- Joins a bought swivel caster to the suspension arm that carries it.
- Datum: the caster's swivel axis on its mounting face; y toward the arm's pivot, x across.
- Caster plate: 100 x 85 x 5 mm, with 9 mm holes for M8 x 16 screws from below at x ±40, y ±30.
- Arm: an upright steel plate, 12.7 mm thick, its middle 25.65 mm to one side of the axis. It begins at y 33 and may be slotted as far as y 92.5. The two are welded.
- Load: up to 3 kN upward from the wheels, whose contact swings round the axis at 40 mm.
- One pad must serve left and right arms.
- Bumpy, wet floors; 600 a year.

When the wheels trail away from the arm, 3 kN acts 30 + 40 = 70 mm from the screw holes nearest the arm and bends the pad there with 210 Nm. Beside those holes 84 mm of the 12.7 mm plate remain, with 2,258 mm³ of section modulus, so it sees 93 MPa in bending. The worst load comes when the wheels trail sideways, to the side where the pad reaches further from the arm: 3 kN then acts 40 + 25.65 - 6.35 = 59.3 mm from the arm's face and bends the pad along it with 178 Nm. The arm holds 59.5 mm of the pad there, from y 33 to y 92.5, with 1,600 mm³ of section modulus, so it sees 111 MPa. S235 stands that twice over and welds well to the arm.

The thickness also gives the M8 screws 11 mm of thread, so no nuts are needed above. The threads are cut after welding.

The pad is 141 mm long. It covers the caster's plate and laps 56 mm further into the arm's slot, for long welds on both sides. A notch 6 mm deep and 13.1 mm wide straddles the arm at the slot's end and sets the position both ways. The hole pattern is symmetrical, so the pad turned over fits the other arm.

The model, in CadQuery:

```python
"""Front caster pad."""

import cadquery as cq

ARM_T = 12.7
CASTER_X = 250
CASTER_PLATE, CASTER_HOLES = (100, 85, 10), [(x, y) for x in (-40, 40) for y in (-30, 30)]  # ISO 22883 plate, 80 x 60
ARM_X = 245
PAD_LAP = 50
PAD_NOTCH = 6
LUG_H = 26
RAIL_LUG_H = 40
BUSH_FLANGE = 3.5
SHIM_T = 1
END_PLAY = 0.3
RAIL_X = 140
WALL_X = 310
TAB_PLAY = 0.4
BOSS_X = (RAIL_X + RAIL_LUG_H + BUSH_FLANGE + END_PLAY, WALL_X - LUG_H - SHIM_T - BUSH_FLANGE - END_PLAY)
CASTER_ARM_X = sum(BOSS_X) - (ARM_X - ARM_T)  # the outer face of this caster's arm, from the robot's middle

arm_x = CASTER_ARM_X
way = 1

width, length, radius = CASTER_PLATE
lap = PAD_LAP + PAD_NOTCH

plate = (
    cq.Workplane("XY")
    .center(0, way * lap / 2)
    .rect(width, length + lap)
    .extrude(ARM_T)
    .edges("|Z")
    .fillet(radius)
)
notch = (
    cq.Workplane("XY")
    .center(arm_x - ARM_T / 2 - CASTER_X, way * (length / 2 + lap))
    .rect(ARM_T + TAB_PLAY, 2 * PAD_NOTCH)
    .extrude(ARM_T)
)
holes = cq.Workplane("XY").pushPoints(CASTER_HOLES).circle(8 / 2).extrude(ARM_T)

result = plate.cut(notch).cut(holes)
```
